On a tracked quadcopter this bracket joins a track frame to the tip of an arm, right under a rotor motor. Datum is the rotor axis at the arm's underside, z up. The 4 mm thick arm has a 6.5 mm central hole, and four M3 motor screws come up from below at (±9.5, 0) and (0, ±8). The track frame has two upright plates, each 2 mm thick and 20 mm wide, with inner faces at y ±10 and top edges at z = -2.5. Each has clearance holes for M3 at x ±6, z = -6.5, reached from outside. A notch in the middle of each top edge, 6.4 mm wide and 2 mm deep, clears the button head of the motor screw at y ±8, which is 5.7 mm across and 1.65 mm high. The frame is lifted into place from below. In a roll-over 45 N pushes it sideways, 91 mm above the datum. Twenty are needed per year, for damp and dust.

Two upright plates have to meet a horizontal arm, so the bracket needs threads in one direction and screw holes in the other. It is milled from 6061-T6: one set-up for the lugs, one for the seat and pilot, then the lugs are drilled and tapped in a jig.

A 2.5 mm plate, 26 × 24 mm, lies against the arm and is held by all four motor screws. The uprights stop against its underside, so weight goes through metal and not through screws. A 6.45 mm pilot, 1.5 mm high, centres it in the arm.

Four lugs, 6 × 5 mm, stand against the uprights' inner faces. The gaps between them, 6 and 10 mm wide, take the motor screws' heads. The lugs' outer edges are chamfered 0.5 mm to lead the frame on. In the roll-over, 45 N × 98 mm down to the side screws is 4.4 N·m. Across plates 22 mm apart that is 200 N, or 100 N per M3 screw.

The model, in CadQuery:

```python
"""Arm bracket. z = 0 lies under the arm, on the rotor's axis; the uprights stop against the plate, and all four motor screws hold it."""

import cadquery as cq

M3_CLEAR = 3.2
EDGE_BREAK = 0.3
OVAL_T = 2
OVAL_GAP = 20
ARM_PILOT_HOLE = 6.5
BRACKET_T, BRACKET_H, BRACKET_TIP, LUG_X, LUG_T = 2.5, 9.5, (13, 3), (3, 9), 5
BRACKET_PILOT_D, BRACKET_PILOT_H, BRACKET_BORE, BRACKET_LEAD_IN = ARM_PILOT_HOLE - 0.05, 1.5, 4.5, 0.5
BRACKET_SCREW_X = sum(LUG_X) / 2
BRACKET_SCREW_DROP = 6.5
MOTOR_HOLES = [(-9.5, 0), (0, -8), (9.5, 0), (0, 8)]  # the 16 x 19 standard cross


def bracket_outline():
    half = [(BRACKET_TIP[0], BRACKET_TIP[1]), (LUG_X[1] + 1, OVAL_GAP / 2 + OVAL_T), (-LUG_X[1] - 1, OVAL_GAP / 2 + OVAL_T), (-BRACKET_TIP[0], BRACKET_TIP[1])]
    return cq.Workplane("XY").polyline(half + [(-x, -y) for x, y in half]).close()


lugs = (
    cq.Workplane("XY")
    .rarray(2 * BRACKET_SCREW_X, OVAL_GAP - LUG_T, 2, 2)
    .rect(LUG_X[1] - LUG_X[0], LUG_T)
    .extrude(-BRACKET_H)
    .faces("<Z")
    .edges("<Y or >Y")
    .chamfer(BRACKET_LEAD_IN)
)
plate = bracket_outline().extrude(-BRACKET_T).edges("|Z").fillet(2)
pilot = (
    cq.Workplane("XY")
    .circle(BRACKET_PILOT_D / 2)
    .extrude(BRACKET_PILOT_H)
    .faces(">Z")
    .edges()
    .chamfer(EDGE_BREAK)
)
screws = (
    cq.Workplane("XZ", origin=(0, 0, -BRACKET_SCREW_DROP))
    .pushPoints([(-BRACKET_SCREW_X, 0), (BRACKET_SCREW_X, 0)])
    .circle(3 / 2)  # M3
    .extrude(OVAL_GAP, both=True)
)

result = (
    plate.union(lugs)
    .union(pilot)
    .faces(">Z")
    .workplane(origin=(0, 0, 0))
    .hole(BRACKET_BORE)
    .pushPoints(MOTOR_HOLES)
    .hole(M3_CLEAR)
    .cut(screws)
)
```
